A steel spring strip, 0.7 mm thick and 8 high, holds a server module in its bay, and this part is both the catch on the strip's end and the finger piece that frees it. Measured in from the case wall's outer face and back from the front plate's, the strip lies 1.0 to 1.7 in and ends 12.3 back, with 2.2 mm holes at 14.3 and 17.6; a window in the wall runs from 10.7 to 20 back, and the plate's slot from 5.0 to 15.7 in, 6.4 high, starting 3.8 above the strip's lower edge. The bay wall stands up to 0.5 off the case and has a slot edge 11 back, where the catch must hold an 80 N pull; the finger pushes inward with 13 N, or 50 N in a careless shove against the slot's end, in air up to 70 °C, and 60,000 are needed a year.

Catch, arm and finger piece have to move as one stiff lever, so they are one PC-ABS V0 moulding, formed over the strip's end. Plastic flows through the two holes and keys it there, with 2 mm of cover on the inner face.

The tooth stands 1.8 mm out of the wall, which leaves at least 1.2 mm of hold when the bay wall is 0.5 mm away. A ramp lets the bay wall push it in, and a square front face catches. An 80 N pull pushes endwise on the strip, at 80 / 7.6 = 11 MPa or less in the keys.

The arm is 6 mm wide and 5 high where it passes the slot. A 50 N shove at the far end of the finger face, 12 mm out, gives 600 / 29 = 21 MPa there.

A pocket 3 mm deep from below leaves walls of about 2 mm. The arm's mid-height is the parting plane, with 1° of draft either way on the outside. The pocket's sides have 1° too, as straight ones would drag on the mould's core; over the 3 mm of depth this narrows the floor by 0.05 mm a side.

The model, in CadQuery:

```python
"""Release tab. One stiff lever on the end of the leaf: the tooth, an arm through the panel's slot, and the finger's tab.

The leaf is the steel strip, and the panel the front plate. The case wall's outer face is x = 38, the front plate's is y = 336,
and the strip's lower edge is z = 29.2; x runs outward, y to the front and z up.
"""

import cadquery as cq

WIDTH = 76
T = 1
OUT = WIDTH / 2
IN = OUT - T
RIVET_HOLE = 2.6
LEAF_T = 0.7
LEAF_W = 8
LEAF_Z = 33.2
LEAF_RIVETS = (289, 297)
LEAF_LOW, KEYS_Y, KEY_D = LEAF_Z - LEAF_W / 2, (318.4, 321.7), 2.2
TOOTH_Y = (316.5, 324.5)
TOOTH_PROUD = 1.8
NOSE_X = (26.5, 32.5)
NOSE_Y = 331
TAB_X, TAB_Y, TAB_Z, TAB_H, TAB_WALL = (25, 34.3), (339.5, 353), 36, 5, 2


def outline(*corners):
    """A closed wire from its corners, each (u, v) or (u, v, radius)."""
    wire = cq.Wire.makePolygon([cq.Vector(*corner[:2]) for corner in corners], close=True)
    for u, v, radius in (corner for corner in corners if any(corner[2:])):
        point = cq.Vector(u, v)
        vertex = min(wire.Vertices(), key=lambda vertex: (vertex.Center() - point).Length)
        wire = wire.fillet2D(radius, [vertex])
    return wire


def make_leaf():
    plane = cq.Workplane("YZ", origin=(IN, 0, 0))
    start, end = LEAF_RIVETS[0] - LEAF_W / 2, TOOTH_Y[1] - 0.8
    leaf = plane.moveTo((start + end) / 2, LEAF_Z).rect(end - start, LEAF_W).extrude(-LEAF_T).edges("|X").fillet(1)
    rivets = (
        cq.Workplane("YZ", origin=(IN, 0, 0))
        .pushPoints([(y, LEAF_Z) for y in LEAF_RIVETS])
        .circle(RIVET_HOLE / 2)
        .extrude(-LEAF_T)
    )
    keys = (  # the tab's plastic flows through these
        cq.Workplane("YZ", origin=(IN, 0, 0))
        .pushPoints([(y, LEAF_Z) for y in KEYS_Y])
        .circle(KEY_D / 2)
        .extrude(-LEAF_T)
    )
    return leaf.cut(rivets).cut(keys)


def drafted(wire, height):
    """A block that tapers up from the tab's parting plane."""
    return cq.Workplane("XY").add(wire).toPending().extrude(height, taper=1).translate((0, 0, TAB_Z))


(x0, x1), (y0, y1), (n0, n1), (t0, t1) = TAB_X, TAB_Y, NOSE_X, TOOTH_Y
back, crest = IN - LEAF_T - TAB_WALL, OUT + TOOTH_PROUD
arm = outline((back - 1, t0 + 1, 0.8), (back + 1.5, t0 + 1, 0.8), (back + 1.5, t1 + 1, 2), (n1, NOSE_Y, 3), (n1, y0, 0.6), (x1, y0, 1), (x1, y1 - 5, 2),
              (x0 + 5.5, y1 - 3, 4), (x0 + 3.2, y1, 1.8), (x0, y1, 1.8), (x0, y0, 0.8), (n0, y0, 0.6), (n0, NOSE_Y, 3))
tooth = outline((back, t0, 0.5), (OUT - 0.1, t0, 0.3), (crest, t1 - 1.2, 1), (crest, t1, 0.2), (back, t1))  # a ramp for the bay's wall, and a square face that catches

tab = drafted(arm, TAB_H / 2).faces(">Z").edges().fillet(0.4)
tab = tab.mirror("XY", (0, 0, TAB_Z), union=True)
tab = tab.union(drafted(tooth, TAB_Z - LEAF_LOW).mirror("XY", (0, 0, TAB_Z)))
tab = tab.union(drafted(tooth, LEAF_LOW + LEAF_W - TAB_Z))

core = (  # cored from below, and narrower upward to free the mould's core
    cq.Workplane("XY")
    .add(arm)
    .toPending()
    .offset2D(-TAB_WALL - 0.7)
    .offset2D(0.7)
    .extrude(TAB_H - TAB_WALL, taper=1)
    .faces(">Z")
    .edges()
    .fillet(0.5)
    .translate((0, 0, TAB_Z - TAB_H / 2))
)
tab = tab.cut(core).cut(make_leaf())

result = tab
```
